An owner removes the main brush of a robot vacuum by tilting it 11° and pulling it off its drive. This part is the brush's driven end.

Datum: the end face of the brush's tubular core, positive into the core.
- Core: a bore 14 mm square at the end face, with 3.5 mm corners, narrowing inward at 0.55° a side. The end face carries a low gate mark near its rim, and the square can be fitted any of four ways.
- Driving dog, nylon: 10 mm square with 1.3 mm corners, full size from 0 to 3.5 mm, tapering to its tip at 5.5 mm. From 0 outward it is a round neck 8.8 mm across. It sits on an acetal shaft that ends flush with its tip.
- The brush's rows end at the core's face and have feet out to 12.2 mm radius; they must not slide out.
- The housing wall is at -4.5 mm.
- End float about 0.3 mm each way.
- 0.12 N·m when jammed; light end thrust.
- Hair and dust, no grease; 100,000 a year.

The dog has to enter at a slant yet drive without slipping, so the socket is a loose square: 10.6 mm across, 0.3 mm clear on each side, with a chamfered mouth that finds the dog by feel. At 0.12 N·m each face takes about 9 N near its corner, 3.4 mm from the centre line.

Acetal suits it because it rubs dry against nylon. The outside is a square spigot 14.09 mm across and 8.5 mm long, a light press in the core, with about 1.7 mm of wall round the socket.

A flange 24.4 mm across and 2 mm thick covers the feet of the brush's rows, so they stay in. On the socket's floor a 3 mm pip stops 0.3 mm short of the dog's tip. It takes the end thrust on the end of the dog's acetal shaft. The two turn together and so hardly rub, and the flange stays 2.2 mm clear of the still housing wall. Four shallow dimples under the flange clear the core's gate mark whichever way the plug is pushed in.

CAD program (build123d, mm):

```python
"""Drive plug. Z is the brush's axis: the core's end face is at z = 65.5, and the core lies below it."""

from math import radians, tan
from build123d import *

WALL = 2.0
SEAT_DRAFT = 0.55


def outline(*points):
    """A closed sketch. (x, y) is a corner, (x, y, r) a rounded one, and (x, y, "arc") lies on an arc between its neighbours."""
    with BuildSketch() as sketch:
        with BuildLine():
            for before, here, after in zip(points[-1:] + points[:-1], points, points[1:] + points[:1]):
                if here[2:] == ("arc",):
                    ThreePointArc(before[:2], here[:2], after[:2])
                elif after[2:] != ("arc",):
                    Line(here[:2], after[:2])
        make_face()
        for x, y, *r in points:
            if r and r != ["arc"]:
                fillet(sketch.vertices().sort_by_distance((x, y, 0))[0], r[0])
    face = sketch.face()
    return face if face.normal_at().Z > 0 else -face


def rect(x0, x1, y0, y1, r=0):
    x0, x1, y0, y1 = *sorted((x0, x1)), *sorted((y0, y1))
    return outline(*[(x, y, r) if r else (x, y) for x, y in ((x0, y0), (x1, y0), (x1, y1), (x0, y1))])


def disc(d):
    return Face(Wire.make_circle(d / 2))


def flared(lump, way, r):
    """A lump that stands on z = 0, with a fillet round its root."""
    base = Solid.extrude(disc(1000), (0, 0, -way))
    whole = base.fuse(lump).solids()[0]
    floor = whole.faces().filter_by(Plane.XY).filter_by_position(Axis.Z, -0.01, 0.01)[0]
    return whole.fillet(r, floor.inner_wires().edges()).cut(base).solids()[0]


def slab(sketch, z0, z1, draft=0, mode=Mode.ADD, at=(Location(),), root=0, end=0):
    """Extrudes a sketch from level z0 to z1, narrowing by the draft, once at each place. root and end are the radii of fillets at z0 and z1."""
    way = 1 if z1 > z0 else -1
    lump = extrude(sketch, abs(z1 - z0), (0, 0, way), mode=Mode.PRIVATE).solids()[0]
    if draft:
        lump = lump.draft(lump.faces().sort_by(Axis.Z)[1:-1], Plane.XY, way * draft)
    if end:
        lump = lump.fillet(end, lump.faces().sort_by(Axis.Z)[::way][-1].edges())
    if root:
        lump = flared(lump, way, root)
    add([place * Pos(0, 0, z0) * lump for place in at], mode=mode)


def posts(points, d, z0, z1, draft=0, mode=Mode.ADD, at=Location()):
    """Round bosses or cored holes, d across at level z0 and narrowing toward z1."""
    with Locations(*[at * Pos(*p, z0) * Rot(0 if z1 > z0 else 180, 0, 0) for p in points]):
        h, base = abs(z1 - z0), (Align.CENTER, Align.CENTER, Align.MIN)
        if draft:
            Cone(d / 2, d / 2 - h * tan(radians(draft)), h, align=base, mode=mode)
        else:
            Cylinder(d / 2, h, align=base, mode=mode)


O = [(0, 0)]
CUT = Mode.SUBTRACT
CORE_X = (-67.0, 65.5)
CORE_R = 10.0
CORE_BORE = 14.0
ROOT_R = 12.2
DOG = 10.0
DOG_END = 60.0
END_PLAY = 0.3


def square(across, r):
    """A square with round corners, which lie on the axes."""
    return Rot(0, 0, 45) * rect(-across / 2, across / 2, -across / 2, across / 2, r)


QUARTERS = [Rot(0, 0, 90 * k) for k in range(4)]


def roller_plug(x, way):
    posts(O, 2 * ROOT_R, x, x + way * WALL)
    slab(square(CORE_BORE + 0.09, 3.545), x, x - way * 8.5, SEAT_DRAFT)


mouth, floor = CORE_X[1] + WALL, DOG_END - 1.5
with BuildPart() as plug:
    roller_plug(CORE_X[1], 1)
    slab(square(DOG + 0.6, 1.3), mouth, floor, SEAT_DRAFT, CUT)
    slab(square(DOG + 2, 2), mouth, mouth - 0.7, 45, CUT)
    posts(O, 3, floor, DOG_END - END_PLAY)  # takes the end thrust
    slab(rect(CORE_R - 1.4, CORE_R + 0.8, -1.8, 1.8, 0.5), CORE_X[1], CORE_X[1] + 0.6, 3, CUT, QUARTERS)  # whichever way it goes in, the vestige of the core's gate lies in a dimple

result = plug.part
```
